A folding quadcopter needs its roof: it covers the electronics and leaves room for folded rotors beside it. Datum: x left, y aft, z up from the floor.
- Rests on a ledge at z 44.7 from y −50 to −15, falling to 29.3 at y 15, then level to the tail at y 73. Nose tip y −98, rim z 35 to 38.
- Held at (±23.3, −75.8), z 40.3, and (±12, 58.2), z 44.7, by thread-forming screws 1.7 × 6 mm from below.
- Inside: wires out to x ±21 and up to z 57.5 on the middle; GPS aerial 18 mm square at y −58, top z 55.5.
- Folded motors, 26.5 mm across, stand on axes (±35.5, −57 and 56) that lean 3° inward, rims up to z 48, hubs up to z 56. Folded blades lie outside x ±25, z 45 to 54.
- Takes a dark nose window, 48 × 6.2 mm, top z 46; a 1 mm gloss strip along the roof; and a power button at y −36, inside a light guide 16.8 × 18.6 mm whose flange seats under the roof at z 57.7.
- The battery, 36.9 wide, top z 41.5, passes out at the tail.
- Gripped by hand; 0 to 40 °C; 30,000 a year.

Electronics inside and folded rotors outside compete for the same width. The flanks therefore stand in at x ±22.7, and ±21.5 beside the tail motors, under eaves that reach ±26.3. Two hollows of 15.5 mm radius take the two motors near the nose, with about 1 mm to spare. At the places given, the tail motors have only 0.1 mm: their lean brings their rims to x ±21.8 at z 45, where the drafted flank stands at ±21.7, so moulding scatter lets them rub. The hull's designer is therefore asked to stop the two arms that fold to the tail 1° sooner, by stops that reach 0.2 mm further out. That moves their motors, on arms 88 mm long, out by 1.5 mm to x ±37 and leaves 1.6 mm beside the flanks, which stay as they are.

PC-ABS stands the knocks of a carried shell, and injection moulding gives the curved roof at this volume. The roof is 1.3 mm thick; the flanks are 1.25 at z 29.3 and, by their draft, 1.8 near the eaves, which leaves the wires their room. The mould's core forms the set-in flanks from below, so only the nose window needs a slide.

The gloss strip lies in a recess 1 mm deep, with the wall thickened beneath it. The button's opening lies at the strip's front end. Four 3.8 mm bosses reach down to the given seats; the two at the nose are ribbed to the side wall. The nose edge is rounded by 0.9 mm.

The model, in CadQuery:

```python
"""Top shell."""

import math
import cadquery as cq

ARC = "arc"  # marks a point that lies on an arc between its two neighbours
SIDES = (1, -1)  # left, right
WALL = 1.2
RIB = 1.0
DRAFT, FINE_DRAFT = 1.0, 0.6
SCREW = dict(length=6, pilot=1.4, boss=3.8)
RIDGE = [(-102, 45.8), (-97.8, 48.3), (-91.2, 51.8), (-81.3, 55.8), (-71.5, 58.5), (-61.6, 60.1), (-49, 60.9), (-35, 61), (-15, 61), (5, 61), (25, 61), (40, 61), (50, 60.7), (56, 59.8), (60, 57.9), (66, 51.7), (73, 42.5), (77, 37.2)]
CROWN_SLOPE, CROWN_CURVE = 0.035, 0.0029
CROWN_AT_NOSE, CROWN_FROM, CROWN_TO = 1.55, -55, -92
ROOF_WALL = 1.3
NOSE_PLAN = [(0, -97.8), (14, -95.2, ARC), (25.7, -90.3)]
TAIL_Y = 73
TAIL_PLAN = [(21.9, 71.6), (11, 72.65, ARC), (0, TAIL_Y)]
ROOF_PLAN = [*NOSE_PLAN, (30.3, -72.4, ARC), (33.7, -55.3), (31.2, -43.8, ARC), (26.3, -30), (26.3, 45), (25, 57), (21.9, 63.5), *TAIL_PLAN]
ROOF_PLAN_Z = 48
NOSE_EDGE_R = 0.9
FLANK = [(22.7, -57.3), (22.7, 36), (21.5, 47), (21.5, 80)]
FLANK_WALL = 1.25
COVE = [(21.6, 48.5), (23.7, 54.8, ARC), (26.6, 57.3), (26.6, 60), (21.6, 60)]
COVE_Y = (-46, 43)
SCOOP_AT, SCOOP_R, SCOOP_Z = (36, -57.3), 15.5, 40
BROW = [(-73, 45), (-71.4, 50.6, ARC), (-68, 55.4), (-68, 60), (-76, 60), (-76, 45)]
LEDGE = [(-50.5, 44.7), (-15, 44.7), (15, 29.3), (76, 29.3)]
NOSE_RIM = [(-100, 37.6), (-73, 35.2), (-56, 35.2)]
SEAM = [(y, z - WALL) for y, z in LEDGE]
CHIN_Z = 37.4
VISOR = [(0, 46), (23.2, 46), (24, 44.8), (23, 39.8), (14.6, 39.8), (11.6, 44.1), (0, 44.1)]
VISOR_INSIDE = -86
STRIP = [(0, -49.6), (7.1, -41, ARC), (9.6, -28.5), (4.6, 75), (0, 75)]
STRIP_T, STRIP_FOOT_Z = 1.0, 42.8
SHIELD = [(0, -47.7), (6.2, -40, ARC), (8.4, -29.1), (0, -29.1)]
GUIDE_SEAT_Z = 57.7
BAY_X = 18.75
BAY_TOP = 41.8
DECK_Y = (-57.5, 62)
NOSE_SCREWS = [(s * 23.3, -75.8) for s in SIDES]
TAIL_SCREWS = [(s * 12, 58.2) for s in SIDES]
CUP_SEAT = 1.7


def outline(points, plane="XY", at=0):
    """A closed wire through the points, with straight lines and three-point arcs."""
    ring = [*points, points[0]]
    sketch = cq.Workplane(plane).workplane(offset=at).moveTo(*ring[0])
    for k in range(len(points)):
        if ring[k + 1][-1] == ARC:
            sketch = sketch.threePointArc(ring[k + 1][:2], ring[k + 2][:2])
        elif ring[k][-1] != ARC:
            sketch = sketch.lineTo(*ring[k + 1])
    return sketch.wire()


def whole(half):
    """The outline whose left half this is; a point on the middle stays only if it is a corner."""
    ring = [*half, *[(-p[0], *p[1:]) for p in reversed(half) if p[0]]]
    return [p for k, p in enumerate(ring) if p[0] or ring[k - 1][1] != p[1]]


def rect(x0, x1, y0, y1):
    return [(x0, y0), (x1, y0), (x1, y1), (x0, y1)]


def heading(a, b):
    return math.atan2(b[1] - a[1], b[0] - a[0])


def grown(points, amount):
    """The points of a counterclockwise outline moved outward by amount, with sharp corners."""
    moved = []
    for k, p in enumerate(points):
        a2, a, b, b2 = (points[(k + i) % len(points)] for i in (-2, -1, 1, 2))
        come, go = heading(a, p), heading(p, b)
        if p[-1] == ARC:
            come = go = come + go - heading(a, b)
        else:  # the tangents of the arcs that meet here
            if a[-1] == ARC:
                come += heading(a2, p) - heading(a2, a)
            if b[-1] == ARC:
                go += heading(p, b2) - heading(b, b2)
        reach = amount / (1 + math.cos(come - go))
        x = p[0] + reach * (math.sin(come) + math.sin(go))
        y = p[1] - reach * (math.cos(come) + math.cos(go))
        moved.append((x, y, *p[2:]))
    return moved


def lean(height, angle):
    return height * math.tan(math.radians(angle))


def pad(points, start, end, taper, true_at=None):
    """The outline extruded from start to end, narrowing that way by the draft angle taper; it has its true size at start, or at true_at."""
    neutral = start if true_at is None else true_at
    angle = taper if end > start else -taper
    sections = [outline(grown(points, lean(neutral - z, angle)), at=z).val() for z in sorted((start, end))]
    return cq.Workplane(obj=cq.Solid.makeLoft(sections, True))


def inlay(half, more, foot, top=65):
    """The outline with this left half, moved outward by more and extruded from foot to top."""
    return outline(whole(half), at=foot).offset2D(more, "intersection").extrude(top - foot)


def across(points, x0=-60, x1=60):
    """A side view (y, z) extruded along x."""
    return outline(points, "YZ", x0).extrude(x1 - x0)


def along(points, y0, y1):
    """A front view (x, z) extruded along y."""
    return outline(points, "XZ", -y0).extrude(y0 - y1)


def block(x0, x1, y0, y1, z0, z1, taper):
    return pad(rect(x0, x1, y0, y1), z0, z1, taper)


def post(at, d, start, end, taper):
    """A round boss or hole of diameter d at start, narrowing toward end."""
    high = end - start
    return cq.Workplane(obj=cq.Solid.makeCone(d / 2, d / 2 - lean(high, taper), high, cq.Vector(*at, start)))


def pilot(at, mouth, end, lead=0.2):
    """A cored screw hole, from its mouth, which has a lead-in, up to end."""
    r, deep = SCREW["pilot"] / 2, end - mouth
    section = [(0, -0.1), (r + lead + 0.1, -0.1), (r, lead), (r - lean(deep - lead, FINE_DRAFT), deep), (0, deep)]
    return cq.Workplane("XZ").polyline(section).close().revolve(360, (0, 0), (0, 1)).translate((*at, mouth))


def below(line, floor=-30):
    return [*line, (line[-1][0], floor), (line[0][0], floor)]


def pair(shape):
    """The shape and its image on the other side."""
    return shape.union(shape.mirror("YZ"))


def roof(depth=0.0):
    """All that lies under the roof, or depth under it."""
    sections = []
    for x in (0, 12, 24, 37):
        fall = CROWN_SLOPE * x + CROWN_CURVE * x * x
        steeper = lambda y: 1 + (CROWN_AT_NOSE - 1) * min(max((y - CROWN_FROM) / (CROWN_TO - CROWN_FROM), 0), 1)
        line = [cq.Vector(x, y, z - fall * steeper(y)) for y, z in RIDGE]
        ways = [(line[min(k + 1, len(line) - 1)] - line[max(k - 1, 0)]).normalized() for k in range(len(line))]
        line = [p + cq.Vector(0, t.z, -t.y) * depth for p, t in zip(line, ways)]
        top = cq.Edge.makeSpline(line, parameters=[y - RIDGE[0][0] for y, _ in RIDGE])
        corners = [line[-1], cq.Vector(x, line[-1].y, -5), cq.Vector(x, line[0].y, -5), line[0]]
        sections.append(cq.Wire.assembleEdges([top, *(cq.Edge.makeLine(a, b) for a, b in zip(corners, corners[1:]))]))
    return pair(cq.Workplane(obj=cq.Solid.makeLoft(sections)))


def scoops(more=0.0, taper=DRAFT):
    """The two hollows behind the cheeks, wider at the foot by taper."""
    d = 2 * (SCOOP_R + more + lean(SCOOP_Z, taper))
    return pair(post(SCOOP_AT, d, 0, 65, taper))


def flanks(more=0.0, taper=FINE_DRAFT):
    """What lies outside the two flanks."""
    line = [(x - more, y) for x, y in FLANK]
    return pair(pad([(60, line[0][1]), (60, line[-1][1]), *reversed(line)], 20, 65, taper, true_at=LEDGE[-1][1]))


NOSE_INSIDE = 1.4  # from the roof's outline to the room in the top shell
SHELL_RIM = [*NOSE_RIM, SEAM[0], *LEDGE]

plan = whole(ROOF_PLAN)
under_roof = roof(ROOF_WALL)

shell = (
    pad(plan, 65, 20, DRAFT, true_at=ROOF_PLAN_Z)
    .intersect(roof())
    .cut(across(below(SHELL_RIM)))
)
corner = NOSE_PLAN[-1]
shell = (
    shell.edges()
    .filter(lambda e: e.BoundingBox().ymax < corner[1] + 0.5 and e.BoundingBox().zmax > ROOF_PLAN_Z - 2)
    .fillet(NOSE_EDGE_R)
)

# the flanks under the eaves
recess = (
    flanks()
    .union(scoops(0, FINE_DRAFT))
    .cut(pair(along(COVE, *COVE_Y)))
    .cut(across(BROW))
    .intersect(under_roof)
)
shell = shell.cut(recess)

room = (
    pad(grown(plan, -NOSE_INSIDE), 20, 65, FINE_DRAFT, true_at=NOSE_RIM[-1][1])
    .cut(flanks(FLANK_WALL, -FINE_DRAFT))
    .cut(scoops(FLANK_WALL, -FINE_DRAFT))
    .intersect(under_roof)
    .cut(inlay(STRIP, WALL, 30).cut(roof(STRIP_T + 1.1)))
    .cut(inlay(SHIELD, 2.6, GUIDE_SEAT_Z))
)
foot, tail_foot = CHIN_Z + CUP_SEAT + WALL, BAY_TOP + CUP_SEAT + WALL
for at in NOSE_SCREWS:
    room = room.cut(post(at, SCREW["boss"], foot, 65, -FINE_DRAFT))
x, y = NOSE_SCREWS[0]
room = room.cut(pair(block(x, 1.5 * x, y - RIB / 2, y + RIB / 2, foot + 2, 65, -FINE_DRAFT)))
for at in TAIL_SCREWS:
    room = room.cut(post(at, SCREW["boss"], tail_foot, 65, -FINE_DRAFT))
shell = shell.cut(room)

shell = (
    shell.cut(inlay(SHIELD, 0.08, 50))
    .cut(along(whole(VISOR), -105, VISOR_INSIDE))
    .cut(block(-BAY_X, BAY_X, DECK_Y[1] + 2, 90, BAY_TOP, 20, -DRAFT))
    .cut(inlay(STRIP, 0.08, STRIP_FOOT_Z - 0.08).cut(roof(STRIP_T)))
)
for at in NOSE_SCREWS:
    shell = shell.cut(pilot(at, foot, foot + SCREW["length"]))
for at in TAIL_SCREWS:
    shell = shell.cut(pilot(at, tail_foot, tail_foot + SCREW["length"]))

result = shell
```
